A plastic battery tub closes against a flat aluminium lid and must keep out rain and hose water to IP65 for years in the open. The tub's rim is 320 x 458 mm with 12 mm corners, round an opening of 279 x 417 mm with 14.5 mm corners. On the rim stand ten round bosses, 8.5 mm across and 2 mm high, which meet the lid when the screws are tight. From the rim's centre they lie at (±87, ±221), (±152, 0) and (±152, ±150) mm. Design the seal between the two faces, for 600 boxes a year.

The bosses fix the closed gap at 2 mm, so the seal's thickness decides the squeeze. Closed-cell EPDM foam of 3 mm is pressed to 2 mm, a third of its height. That is enough to follow a moulded rim that is not quite flat, yet soft enough not to bow the plastic rim between its screws. EPDM stands up to weather, and closed cells do not soak up water.

The gasket covers the whole rim, die-cut in one piece, so there is no joint to leak. Its ten holes are 9 mm, to drop over the bosses and locate it during assembly. An unbroken band 8 mm wide runs inside the holes, so water that follows a screw still meets the seal. Outside them 3.5 mm remains, enough for the cut piece to hold together.

The part in CadQuery (millimetres):

```python
"""Tub gasket."""

import cadquery as cq

SIDES = (-1, 1)
TUB_L = 286
TUB_W = 424
TUB_T = 3.5
TUB_RIM = 17
TUB_R = 18
TUB_RIM_R = 12
FOAM = 3
SEAL_HOLE = 9
TUB_SCREW_U = 87
TUB_SCREWS = [(u, s * (TUB_W + TUB_RIM + 1) / 2) for u in (-TUB_SCREW_U, TUB_SCREW_U) for s in SIDES] + [
    (s * (TUB_L + TUB_RIM + 1) / 2, y) for s in SIDES for y in (-150, 0, 150)]


def tub_rim():
    return (
        cq.Workplane("XY")
        .rect(TUB_L + 2 * TUB_RIM, TUB_W + 2 * TUB_RIM)
        .extrude(FOAM)
        .edges("|Z")
        .fillet(TUB_RIM_R)
    )


opening = (
    cq.Workplane("XY")
    .rect(TUB_L - 2 * TUB_T, TUB_W - 2 * TUB_T)
    .extrude(FOAM)
    .edges("|Z")
    .fillet(TUB_R - TUB_T)
)
holes = cq.Workplane("XY").pushPoints(TUB_SCREWS).circle(SEAL_HOLE / 2).extrude(FOAM)

result = tub_rim().cut(opening).cut(holes)
```
